A direct-drive wind generator needs the core that carries its winding, 3,000 a year. Lengths are from the core's front face.

- Rotor: 12 magnet poles, 21 mm long, 79 mm across over their band, turning at 1,400 rpm. Running gap 0.5 mm. The magnets are skewed by 10° against cogging.
- Winding: three phases, coils spanning three slots, 20 turns of 1.29 mm wire in each slot. The wires go in one by one from the bore.
- Front cover: a 118 mm bore grips the first 12 mm and must hold when warm.
- Rear housing: a 118.2 mm register takes the rest and clamps the rear face outside 112 mm diameter, at 21 mm. An O-ring of 118 mm bore is slipped on from the rear.
- Braking torque is 11 N m.
- Heat from the winding has to pass out through the core into both castings.

Twelve poles at 1,400 rpm give 140 Hz, and solid iron would heat up with eddy currents. The core is therefore a stack of 60 stamped laminations, 0.35 mm each, interlocked. Epoxy insulates the slots. The outside is ground to 118.09 mm for the press fit and left bare, so heat passes straight into the castings.

With 36 slots the pitch is 10°, equal to the magnets' skew. Each pole faces three teeth of 3.5 mm, 10.5 mm in all. Its flux then parts both ways behind the slots, where 5 mm of iron each way gives nearly the same section.

A slot has about 61 mm² for 26 mm² of copper, a fill of 43% before insulation. Its mouth is 2 mm wide, which lets the 1.29 mm wire through.

The bore is 80 mm, for the 0.5 mm gap. A 1.5 mm chamfer at the rear leads the core through the O-ring and into the register, and still leaves a rim to clamp.

The model, in FreeCAD:

```python
"""Stator core."""

import math
import FreeCAD as App
import Part
from FreeCAD import Vector

STATOR_R = 59
STATOR_PRESS = 0.09
STATOR_BORE_R = 40
STATOR_FRONT = -49
STATOR_BACK = -28
STATOR_LEAD = 1.5  # chamfer that leads it through the O-ring and into the rear housing's register
STACK = STATOR_BACK - STATOR_FRONT
SLOTS = 36
SLOT_IN = 41.3
SLOT_OUT = 54
SLOT_MOUTH = 2
TOOTH = 3.5
SLOT_CORNER = 1


def slot_outline(inner):
    """One slot between parallel teeth, from the radius inner outward."""
    near, far = [r * math.tan(math.pi / SLOTS) - TOOTH / 2 for r in (inner, SLOT_OUT)]
    points = [(inner, -near), (SLOT_OUT, -far), (SLOT_OUT, far), (inner, near)]
    return Part.Face(Part.makePolygon([Vector(x, y, 0) for x, y in points + points[:1]]))


slot = slot_outline(SLOT_IN).extrude(Vector(0, 0, STACK))
corners = [
    e for e in slot.Edges
    if e.CenterOfMass.x > SLOT_OUT - 0.01 and abs(e.CenterOfMass.z - STACK / 2) < 0.01
]
slot = slot.makeFillet(SLOT_CORNER, corners)
mouth = Part.makeBox(
    2 * SLOT_MOUTH, SLOT_MOUTH, STACK, Vector(STATOR_BORE_R - SLOT_MOUTH, -SLOT_MOUTH / 2, 0)
)
slot = slot.fuse(mouth).removeSplitter()

core = Part.makeCylinder(STATOR_R + STATOR_PRESS / 2, STACK)  # ground, and pressed into the warmed front cover
core = core.makeChamfer(STATOR_LEAD, [e for e in core.Edges if e.CenterOfMass.z > STACK - 0.01])
core = core.cut(Part.makeCylinder(STATOR_BORE_R, STACK))
core = core.cut([
    slot.rotated(Vector(0, 0, 0), Vector(0, 0, 1), i * 360 / SLOTS) for i in range(SLOTS)
])

result = core
Part.show(result)
```
